In a servo motor's winding, neighbouring coils of one phase are joined at their starts. This conductor makes one such joint, for good, without upkeep. Datum: the motor's axis.

- Two wire ends of bare copper, 2.3 mm thick, stand parallel to the axis at radius 79.9 mm, 30° apart.
- Current: 25 A without end, 118 A for seconds.
- Other coils' wire ends stand inside it, out to radius 74.1 mm, at up to the full supply voltage. The resin that later buries everything ends at radius 85.5 mm.
- It lies flat between two insulating discs, at most 2 mm high.
- Surroundings: 140 °C.
- Needed: 30,000 a year.

Soft copper relaxes at 140 °C, so a pressed or crimped eye would lose its contact. The wire ends are laser-welded all round in their eyes instead, and the shape serves that weld.

The link is stamped from 1.52 mm copper strip. Its arc is 4 mm wide, which gives 6.1 mm² and 4.1 A/mm² at 25 A; the wire itself runs at 6. Each eye is 6.4 mm across with a 2.4 mm hole. The 2 mm of copper either side of the hole add up to the same 6.1 mm², so the eye is no bottleneck. The hole leaves 0.05 mm round the wire, close enough to weld without filler.

The arc keeps about 4 mm from the wire ends inside it, and the eyes about 2.4 mm from the resin's outer surface.

CAD program (build123d, mm):

```python
"""Pair link."""

import math
from build123d import *

SLOTS = 12
TOOTH_W = 16
FILM_T = 0.25
LINER_PLAY = 0.02
WIRE_D, WIRE_PITCH, FIRST_TURN = 2.3, 2.65, 60.8  # the pitch leaves room for the enamel and the needle's scatter
LAYERS = [[7, 6, 5, 4, 3, 2, 1, 0], [1, 2, 3, 4, 5, 6], [5, 4]]  # places of the 16 turns along the tooth
LAYER_Y = [TOOTH_W / 2 + LINER_PLAY + FILM_T + WIRE_D / 2 + layer * WIRE_PITCH for layer in range(len(LAYERS))]
TOOTH_PITCH = 360 / SLOTS
BAR_T = 1.52
BAR_W = 4
BAR_EYE_D = 6.4
BAR_HOLE = 2.4
BAR_SETBACK = 5


def polar(r, angle):
    return r * math.cos(math.radians(angle)), r * math.sin(math.radians(angle))


def ring_of(r, angles, z=0):
    return [(*polar(r, angle), z) for angle in angles]


def coil_legs():
    """Where the wire passes through the two slots beside a tooth on +x, in the order of winding. It climbs to the next layer at the front."""
    legs = []
    for layer, places in enumerate(LAYERS):
        for place in places:
            climbs = place == places[-1] and layer < len(LAYERS) - 1
            legs += [(FIRST_TURN + place * WIRE_PITCH, -LAYER_Y[layer]), (FIRST_TURN + place * WIRE_PITCH, LAYER_Y[layer + climbs])]
    return legs


def tail(leg):
    """Radius and angle of the start (leg 0) or the finish (leg -1) of the coil on tooth 0."""
    x, y = coil_legs()[leg]
    return math.hypot(x, y), math.degrees(math.atan2(y, x))


(START_R, START_ANGLE), (FINISH_R, FINISH_ANGLE) = tail(0), tail(-1)
lane_r = START_R + 0.5
eye_r = START_R
eyes = [0, TOOTH_PITCH]
span = TOOTH_PITCH

first, last = BAR_SETBACK, span - BAR_SETBACK * (span in eyes)
with BuildPart() as bar:
    with BuildSketch():
        with BuildLine(mode=Mode.PRIVATE):
            lane = CenterArc((0, 0), lane_r, first, last - first)
        SlotArc(lane, BAR_W)
        for angle in eyes:
            eye, foot = Vector(polar(eye_r, angle)), Vector(polar(lane_r, min(max(angle, first), last)))
            SlotCenterPoint((eye + foot) / 2, eye, BAR_W)
        with Locations(*ring_of(eye_r, eyes)):
            Circle(BAR_EYE_D / 2)
            Circle(BAR_HOLE / 2, mode=Mode.SUBTRACT)
    extrude(amount=BAR_T / 2, both=True)

result = bar.part
```
